A round sensor holder passes through a robot's plastic nose and has to be clamped from behind. Ten robots a year need one clamping part each.

- The holder is aluminium, with an M92 x 1.5 outside thread. 13.4 mm of its length stands free behind the washer.
- The rubber washer is 92.5 mm inside, 106 mm outside and 2 mm thick. It should be pressed evenly to about 1.6 mm, against a plastic boss of the same outside diameter.
- Afterwards the nose goes into a 108 mm opening in a metal plate, and the clamping part has to pass through it.
- It carries the clamping force only, and shakes with the vehicle.

The washer wants an even ring of pressure, and the plate's opening allows 108 mm. A plain ring nut of 106 mm covers the washer fully and passes with 1 mm to spare all round.

It is turned and threaded from 6061-T6 tube, then anodised. A thickness of 6 mm gives four turns of the 1.5 mm thread, enough for a joint that only squeezes rubber, and uses less than half of the free length.

Flats would cut into the ring that presses the washer, so two 3 mm holes on a 99 mm circle take a pin spanner from behind. In the 7 mm wide ring they leave 2 mm of metal on each side. The outer edges have 0.5 mm chamfers.

The model, in FreeCAD:

```python
"""Scanner nut."""

import FreeCAD as App
import Part
from FreeCAD import Vector

CUP_D = 92
CUP_NUT_T = 6
NOSE_BOSS_D = 106
Z = Vector(0, 0, 1)


def lead_in(part, size, *rims):
    """Chamfers the round edges given as (diameter, z)."""
    edges = [e for e in part.Edges if isinstance(e.Curve, Part.Circle)]
    return part.makeChamfer(size, [e for e in edges if any(abs(2 * e.Curve.Radius - d) < 0.08 and (e.Curve.Center - Z * z).Length < 0.01 for d, z in rims)])


def holes(part, d, points, z):
    """Holes down from the face at z to z = 0."""
    return part.cut([Part.makeCylinder(d / 2, z, Vector(x, y, 0)) for x, y in points])


def make_tube(outside, bore, length):
    return Part.makeCylinder(outside / 2, length).cut(Part.makeCylinder(bore / 2, length))


part = make_tube(NOSE_BOSS_D, CUP_D, CUP_NUT_T)
part = lead_in(part, 0.5, (NOSE_BOSS_D, 0), (NOSE_BOSS_D, CUP_NUT_T))
pin_r = (NOSE_BOSS_D + CUP_D) / 4
part = holes(part, 3, [(pin_r, 0), (-pin_r, 0)], CUP_NUT_T)  # for a pin spanner

result = part
Part.show(result)
```
